- Closes the front of a wafer prober, carries its controls and folds forward 90° for service.
- Datum: x from the cabinet's left face; y rearward and z upward from the hinge axis.
- Two torque hinges, 1.5 N m each, 45 mm long, at x = 113 and 400. Knuckles 7 mm across; leaves lie on the cover's back at y = -3, z = 4 to 25.
- An optical head and its stand fill x = 276 to 354 from y = 37 back, with a nose out to y = 6. The stand rises from below; the head starts at z = 171. The cover must fold away past both.
- Chuck: comes forward to y = 98.5. Platen above: z = 217. Next cover: x = 518.
- Snap-in controls, worked from above: four buttons (16 mm square holes), a readout (106 x 24 mm), a 6 mm lamp.
- Separate cheeks close the ends.
- Clean test room, wiped down; 60 a year.

The cover needs an upright front, a level face for the controls and a gap for the optics. One sheet with three bends gives all of it.

The front is 157 mm high and 519 mm wide. A ledge 78 mm deep carries the controls. Behind it a 24 mm riser and a 21 mm lip stiffen the edge, and end 4 mm short of the chuck.

A notch 89 mm wide lets the stand and head through, with 6 and 5 mm to spare. It is open at the rear, so the cover folds forward without lifting off. The ledge's front 20 mm stays whole and joins the two halves. Two cut-outs in the lower edge, 46 x 5 mm, clear the hinge knuckles.

The sheet is 1.5 mm DC01, which bends to an inside radius of one thickness. Folded level, with cheeks and controls, it asks about 2.0 kg x 9.81 x 0.11 m = 2.2 N m, against 3 N m from the hinges.

Laser cutting and bending need no tooling, which suits 60 a year. Powder coating follows the welding of cheeks and hinge leaves.

CAD program (FreeCAD, mm):

```python
"""Front cover."""

import FreeCAD as App
import Part
from FreeCAD import Vector
import math

SHEET = 1.5  # covers and panels; the inside bend radius is one thickness
LEDGE_D, RISER_H, RISER_D = 78, 24, 21
COVER_X, COVER_W, COVER_H = -3, 519, 157
HEAD_NOTCH = (273, 362)
HINGE_XS = (113, 400)
HINGE_L = 45
BUTTON_HOLE = 16
X, Z = Vector(1, 0, 0), Vector(0, 0, 1)


def span(width, middle=0):
    return middle - width / 2, middle + width / 2


def block(xs, ys, zs):
    return Part.makeBox(xs[1] - xs[0], ys[1] - ys[0], zs[1] - zs[0], Vector(xs[0], ys[0], zs[0]))


def outline(corners):
    """A face in the YZ plane through square corners (y, z, radius)."""
    points = [Vector(0, y, z) for y, z, radius in corners]
    bends = []
    for k, corner in enumerate(points):
        radius = corners[k][2]
        back = (points[k - 1] - corner).normalize()
        ahead = (points[(k + 1) % len(points)] - corner).normalize()
        middle = corner + (back + ahead) * (radius * (1 - math.sqrt(0.5)))
        bends.append((corner + back * radius, middle, corner + ahead * radius))
    edges = []
    for k, (start, middle, end) in enumerate(bends):
        if corners[k][2]:
            edges.append(Part.Arc(start, middle, end).toShape())
        edges.append(Part.LineSegment(end, bends[(k + 1) % len(bends)][0]).toShape())
    return Part.Face(Part.Wire(edges))


def folded(path, t=SHEET):
    """The section of a sheet with square bends; the metal lies to the left of the path."""
    ways = [(Vector(*b) - Vector(*a)).normalize() for a, b in zip(path, path[1:])]
    near, far = [], []
    for k, corner in enumerate(path):
        before, after = ways[max(k - 1, 0)], ways[min(k, len(ways) - 1)]
        turn = round(before.cross(after).z)
        other = Vector(*corner) + Z.cross(before + after * abs(turn)) * t
        near.append((*corner, {0: 0, 1: 2 * t, -1: t}[turn]))
        far.append((other.x, other.y, {0: 0, 1: t, -1: 2 * t}[turn]))
    return near + far[::-1]


# places on the cover, from the ledge's front left corner
ROTATION_PLATE_AT, START_PLATE_AT, READOUT_AT = Vector(46, 44, 0), Vector(451, 24, 0), Vector(451, 58, 0)
ROTATION_BUTTONS, START_BUTTONS, DONE_LAMP = [(x, 6, 0) for x in span(25)], [(x, 0, 0) for x in span(32)], (-14, -15, 0)
BUTTON_AT = [at + Vector(*p) for at, points in ((ROTATION_PLATE_AT, ROTATION_BUTTONS), (START_PLATE_AT, START_BUTTONS)) for p in points]
DONE_LAMP_AT = ROTATION_PLATE_AT + Vector(*DONE_LAMP)

section = folded([(LEDGE_D + RISER_D, RISER_H), (LEDGE_D, RISER_H), (LEDGE_D, 0), (0, 0), (0, -COVER_H)])
cover = outline(section).extrude(X * COVER_W)

cuts = [block(HEAD_NOTCH, (20, LEDGE_D + RISER_D), (-SHEET, RISER_H))]
for x in HINGE_XS:
    cuts.append(block(span(HINGE_L + 1, x - COVER_X), (0, SHEET), (-COVER_H, 5 - COVER_H)))
for at in BUTTON_AT:
    cuts.append(block(span(BUTTON_HOLE, at.x), span(BUTTON_HOLE, at.y), span(10)))
cuts.append(block(span(106, READOUT_AT.x), span(24, READOUT_AT.y), span(10)))
cuts.append(Part.makeCylinder(6 / 2, 5, DONE_LAMP_AT, -Z))

for tool in cuts:
    cover = cover.cut(tool)

result = cover
Part.show(result)
```
